Lid for a robot's joint housing, with electronics right under it. Datum: the housing's rim, z outward, on the barrel's axis.

- Outline of the housing: a circle of 77 mm radius on the axis and one of 70 mm at x = −27, joined by tangents.
- Round the outside, the rim is stepped back by 2.1 mm to z = −5.
- Three bosses with M4 threads, level with the rim, at (−91, 0) and (−51, ±59.3).
- A foam seal, 3 mm thick, lies on the rim and works at 2 mm.
- Inside the rim, everything below z = 2 must stay free.
- In one of the two joints a drive board's heat comes through a metal block bonded under the lid, 10 × 42 mm at (−45, 28).
- People may touch or bump it; no sharp edges.
- It comes off for service. 400 a year.

Heat and knocks both ask for metal, and the volume is too small for a die, so the cap is milled from 6061-T6 plate, 13.8 mm high overall.

A skirt, 2 mm thick and 7 mm deep, drops over the stepped rim with 0.1 mm of play and stands on the step. That stop, not the screws' torque, sets the seal's gap to 2 mm. The skirt also shields the foam from dust and fingers.

The roof is 6.8 mm thick and spreads the heat from the block. Seven grooves across the barrel's side, 3 mm wide and 2.5 deep at 7 mm pitch, add surface and still leave 4.3 mm of metal. They are straight, so one cutter runs through them from edge to edge.

The upper edge is rounded to 5 mm for people. The three M4 heads sink into 8.5 mm counterbores, 3.5 mm deep, with 3.3 mm of roof left under them.

Milling leaves the edges of the grooves, the counterbores and the skirt sharp, and the brief allows none, so they are broken by 0.4 mm. The skirt still stands on the 1.2 mm between its two chamfers. On the flat top a 45° cutter breaks the grooves and counterbores at one height. It misses them where they cross the rounded edge, so there they are broken by hand, also by 0.4 mm; the program leaves those short stretches square.

The part in CadQuery (millimetres):

```python
"""Medium cap. z = 0 is the skirt's lower edge, 5 mm below the housing's rim."""

import math
import cadquery as cq

CAP_ANGLES = (112, 180, 248)
CLEAR = {4: 4.5}
GROOVE_DEPTH = 2.5
EDGE_BREAK = 0.4  # by hand where grooves and counterbores cross the rounded edge, which isn't drawn

r = 77  # barrel
bulge_r = 70
bulge = 27  # the bulge's centre behind the axis
cap_edge = 5
groove_w = 3
groove_pitch = 7
grooves = ((9, 7),)  # each field: x of its first groove, and how many
post_m = 4  # thread of the cap's screws
lap = (2, 7)  # the cap's skirt: wall, depth
boss_r = 6  # round a cap screw
cap_sink = (8.5, 3.5)  # diameter, depth
top_t = 6.8  # ceiling to the cap's face


def egg(inset=0):
    """A housing's section: the barrel and the bulge, joined by their tangents."""
    front_r, rear_r = r - inset, bulge_r - inset
    lean = math.asin((front_r - rear_r) / bulge)
    ax, ay = -front_r * math.sin(lean), front_r * math.cos(lean)
    bx, by = -bulge - rear_r * math.sin(lean), rear_r * math.cos(lean)
    return (
        cq.Workplane("XY")
        .moveTo(ax, -ay)
        .threePointArc((front_r, 0), (ax, ay))
        .lineTo(bx, by)
        .threePointArc((-bulge - rear_r, 0), (bx, -by))
        .close()
    )


def polar(r, angle):
    return r * math.cos(math.radians(angle)), r * math.sin(math.radians(angle))


cap_screws = [(x - bulge, y) for x, y in (polar(bulge_r - boss_r, angle) for angle in CAP_ANGLES)]
grooves_x = [first + k * groove_pitch for first, count in grooves for k in range(count)]

height = lap[1] + top_t
mouth_r = cap_sink[0] / 2 + EDGE_BREAK

part = egg().extrude(height).faces(">Z").edges().fillet(cap_edge)
part = part.cut(egg(lap[0]).extrude(lap[1]))
part = part.faces("<Z").edges().chamfer(EDGE_BREAK)  # the skirt's lower edges

# cooling grooves
groove_lines = cq.Workplane("XZ", origin=(0, 0, height)).pushPoints([(x, 0) for x in grooves_x])
slots = groove_lines.rect(groove_w, 2 * GROOVE_DEPTH).extrude(r + 1, both=True)
part = part.cut(slots)

# a square bar that, laid on edge, breaks both edges of a groove
bars = (
    cq.Workplane("XZ", origin=(0, 0, height))
    .pushPoints([(x, 0) for x in grooves_x])
    .polygon(4, groove_w + 2 * EDGE_BREAK)
    .extrude(r + 1, both=True)
)
part = part.cut(bars)

part = (
    part.copyWorkplane(cq.Workplane("XY", origin=(0, 0, height)))
    .pushPoints(cap_screws)
    .cboreHole(CLEAR[post_m], cap_sink[0], cap_sink[1])
)

# breaks the counterbore's edge
mouth = cq.Solid.makeCone(mouth_r - 1, mouth_r, 1, cq.Vector(0, 0, height - 1))
mouths = cq.Workplane("XY").pushPoints(cap_screws).eachpoint(lambda loc: mouth.moved(loc))

result = part.cut(mouths)
```
